Dirt on a grease nipple gets pushed into the bearings with the next shot, so this part covers one on a shaft seal. It screws onto an M14 x 1 boss that stands 5 mm high on a hexagon of 17 mm across flats, with a thread relief in the lowest 1.5 mm. The nipple rises another 8 mm from the boss and is up to 8.1 mm across. The cap is taken off and put back by hand at each greasing, in a plant that is washed down, and 200 are needed each year.

Hand use and washing down call for a plain, rustproof cap, turned from 304 bar. Its open end seats on the hexagon and shuts dirt out there, so its outside is 17 mm, the same as the flats.

Boss and nipple together stand 13 mm high. The cap is bored 13.5 mm deep, which clears the nipple by 0.5 mm, and a 1.5 mm end brings it to 15 mm long.

The thread is 7 mm deep, more than the boss's 5 mm, so the cap reaches its seat before the thread ends. The wall outside the thread is 1.5 mm. Beyond it the bore stays at the 13 mm core size, so one drill does both. It must be a flat-bottomed one: a common drill's 118° point is 3.9 mm long at this size and would break through the 1.5 mm end.

The part in CadQuery (millimetres):

```python
"""Dust cap."""

import cadquery as cq

EDGE, BREAK = 1, 0.5  # chamfers
CAP_THREAD = 14
CAP_PITCH = 1
CAP_TAP = 7
DUST_CAP_D, DUST_CAP_L, DUST_CAP_END = 17, 15, 1.5


cap = (
    cq.Workplane("XY")
    .circle(DUST_CAP_D / 2)
    .extrude(DUST_CAP_L)
    .faces("<Z")
    .edges()
    .chamfer(BREAK)
    .faces(">Z")
    .edges()
    .chamfer(EDGE)
    .faces("<Z")
    .workplane(origin=(0, 0, 0))
    .hole(CAP_THREAD, CAP_TAP)
    .faces("<Z")
    .workplane(origin=(0, 0, 0))
    .hole(CAP_THREAD - CAP_PITCH, DUST_CAP_L - DUST_CAP_END)
)

result = cap
```
